Between a yoke and a throwing head sits a sleeve that tilts 20° each way in the one and lets the other roll 90° each way, with 40.0 to 40.6 mm balls passing through. From the tilt axis, along the barrel: the yoke's cheeks are 52.6 mm apart, with M4 screws on the axis and an 8 × 16 × 1.5 mm rubber washer at the right, squeezed with 190 N. The yoke's top and bottom walls end 6 mm behind the axis, 26.7 mm from the barrel line. The head's ring has a bore of 59.8 mm from 12.3 to 24.2 mm ahead, a 55 mm lip behind it and a 48.4 mm barrel in front. Notches in the ring, every 45°, take a sprung 4 mm ball 16.3 mm ahead. A 3 mm stop pin in the ring reaches in to a radius of 24.7 mm, 22.2 mm ahead. A 6 mm wide leaf spring that holds back the next ball needs a seat. 20,000 a year.

The head is turned by hand on this part, dry and often, so I mould it in acetal, which slides well on plastic. A flange 59.2 mm across and 2.5 mm thick runs in the ring with 0.3 mm of gap all round, and the lip keeps the head on.

Two round pads, 50 mm across their faces, carry threaded inserts for the tilt screws. Each pad has an 8.3 mm stub; the washer is stretched over the right one, so it can't drop out when the head is removed. Lugs above and below meet the yoke at the ends of tilt. Two more, with rounded ends, meet the stop pin at the ends of roll.

A pocket in the right side holds the sprung ball. The bore narrows from 44.8 mm at the rear to 41.2 mm, and so centres each ball before the wheels. A slot at the top lets the leaf in, and it lies in a flat, so the rolling head meets no edge.

The model, in OpenSCAD:

```openscad
/*
Roll sleeve. Tilts in the yoke; the head closes round its flange and rolls on it. The rubber washer is stretched over the stub of its right pad.
Z runs ahead along the barrel from the tilt axis, and Y up; right is +X, as seen from the front.
*/

$fn = 96;
eps = 0.01;

DRAFT = 0.6;
SMALL_BOSS_D = 5.4;
SMALL_PILOT_D = 1.8;
YOKE_WAY = 22;
CHEEK_IN = 26.3;
// the tilt lock's rubber washer
GRIP_BORE = 8;
GRIP_D = 16;
GRIP_T = 1.5;
GRIP_SQUEEZE = 0.2;
PAD_X = CHEEK_IN + GRIP_SQUEEZE - GRIP_T;
STUB_X = CHEEK_IN - 0.5;
// heat-set insert M4
INSERT_D = 5;
INSERT_GRIP = 0.08;
SLEEVE_BORE_R = 21.3;
SLEEVE_R = 24.1;
SLEEVE_BACK = 4.2;
SLEEVE_FRONT = 38;
FLANGE_R = 29.6;
FLANGE_Z = 12.8;
FLANGE_T = 2.5;
DETENT_Z = 16.3;
DETENT_BALL_D = 4;
DETENT_FLOOR = 22.9;
STOP_PIN_Z = 22.2;
STOP_PIN_D = 3;
LEAF_Z = 17.5;
LEAF_SCREW_Y = 25.8;
LEAF_W = 6;
LEAF_PILOT = 7;
RING_LIP_R = 27.5;
GUIDE_R = 20.6;

face = FLANGE_Z + FLANGE_T;
pad = GRIP_D / 2;

// How far a drafted wall moves over that height.
function lean(height, angle = DRAFT) = height * tan(angle);

// A drafted block's outline from the side; edge rounds its top corners.
module side_profile(half, height, edge = 0) {
    steps = edge > 0 ? 16 : 0;
    cx = half - lean(height - edge) - edge / cos(DRAFT);
    corner = [for (i = [0 : steps])
        let (a = DRAFT + (90 - DRAFT) * i / max(steps, 1))
        [cx + edge * cos(a), height - edge + edge * sin(a)]];
    polygon(concat(
        [[-half, 0], [-half, -eps], [half, -eps], [half, 0]],
        corner,
        [for (i = [steps : -1 : 0]) [-corner[i][0], corner[i][1]]]
    ));
}

// The rectangle at z0, drawn to z1 and narrowing by the draft; edge rounds the far end.
module prism(x0, y0, x1, y1, z0, z1, edge = 0) {
    width = abs(x1 - x0);
    depth = abs(y1 - y0);
    height = abs(z1 - z0);
    translate([(x0 + x1) / 2, (y0 + y1) / 2, z0])
        mirror([0, 0, z1 < z0 ? 1 : 0])
            intersection() {
                rotate([90, 0, 0])
                    linear_extrude(height = depth + 1, center = true)
                        side_profile(width / 2, height, edge);
                rotate([90, 0, 90])
                    linear_extrude(height = width + 1, center = true)
                        side_profile(depth / 2, height, edge);
            }
}

// A round bar along X.
module rod(x0, x1, diameter, z = 0) {
    translate([min(x0, x1), 0, z])
        rotate([0, 90, 0])
            cylinder(h = abs(x1 - x0), d = diameter);
}

// A body of revolution about Z from (radius, z) corners.
module turned(profile) {
    rotate_extrude($fn = 192)
        polygon(profile);
}

// The seat of the tilt pivot's heat-set insert and, on the right, the detent's pocket.
module sleeve_holes(side) {
    rod(side * (SLEEVE_BORE_R - 0.5), side * CHEEK_IN, INSERT_D - INSERT_GRIP);
    if (side > 0)
        rod(DETENT_FLOOR, FLANGE_R + 1, DETENT_BALL_D + 0.15, DETENT_Z);
}

module body() {
    turned([
        [SLEEVE_R - 0.1, SLEEVE_BACK],
        [SLEEVE_R, FLANGE_Z],
        [FLANGE_R, FLANGE_Z],
        [FLANGE_R, face],
        [SLEEVE_R, face],
        [SLEEVE_R - lean(SLEEVE_FRONT - face), SLEEVE_FRONT],
        [0, SLEEVE_FRONT],
        [0, SLEEVE_BACK]
    ]);
    for (s = [-1, 1]) {
        translate([s * (PAD_X - 3), 0, 0])
            rotate([90, 0, 90])
                linear_extrude(height = 6, center = true) {
                    circle(pad);
                    polygon([
                        [-pad, 0], [pad, 0],
                        [pad + 0.2, FLANGE_Z + eps], [-pad - 0.2, FLANGE_Z + eps]
                    ]);
                }
        rod(s * (PAD_X - eps), s * STUB_X, GRIP_BORE + 0.3);
        // tilt stop
        prism(-1.9, s * (SLEEVE_R - 1), 1.9, s * (RING_LIP_R - 0.4), FLANGE_Z, SLEEVE_BACK);
        // roll stop
        prism(s * (SLEEVE_R - 1), -STOP_PIN_D / 2 + lean(STOP_PIN_Z - face),
              s * (FLANGE_R - 0.8), -STOP_PIN_D / 2 - 3.6,
              face, STOP_PIN_Z + 1.3, edge = 0.7);
    }
    prism(SLEEVE_R - 1, -3.6, FLANGE_R - 0.3, 3.6, face, DETENT_Z + 3.6);
    translate([0, LEAF_SCREW_Y, face - eps])
        cylinder(h = LEAF_Z - face + eps,
                 r1 = SMALL_BOSS_D / 2,
                 r2 = SMALL_BOSS_D / 2 - lean(LEAF_Z - face));
}

difference() {
    body();

    // The bore funnels the ball toward the wheels
    turned([
        [0, -pad - 0.5],
        [YOKE_WAY + 0.4, -pad - 0.5],
        [SLEEVE_BORE_R + 0.2, -3],
        [SLEEVE_BORE_R, SLEEVE_BACK + 1],
        [GUIDE_R, FLANGE_Z],
        [GUIDE_R + lean(SLEEVE_FRONT - FLANGE_Z), SLEEVE_FRONT + eps],
        [0, SLEEVE_FRONT + eps]
    ]);

    // The leaf's slot lies in a flat, so that the rolling head meets no edge of it
    for (cut = [[LEAF_W / 2 + 0.5, 18], [LEAF_W + 2, SLEEVE_R - 1]])
        prism(-cut[0], cut[1], cut[0], FLANGE_R, SLEEVE_FRONT, LEAF_Z);
    translate([0, LEAF_SCREW_Y, LEAF_Z - LEAF_PILOT])
        cylinder(h = LEAF_PILOT + eps, d = SMALL_PILOT_D);

    sleeve_holes(1);
    sleeve_holes(-1);
}
```
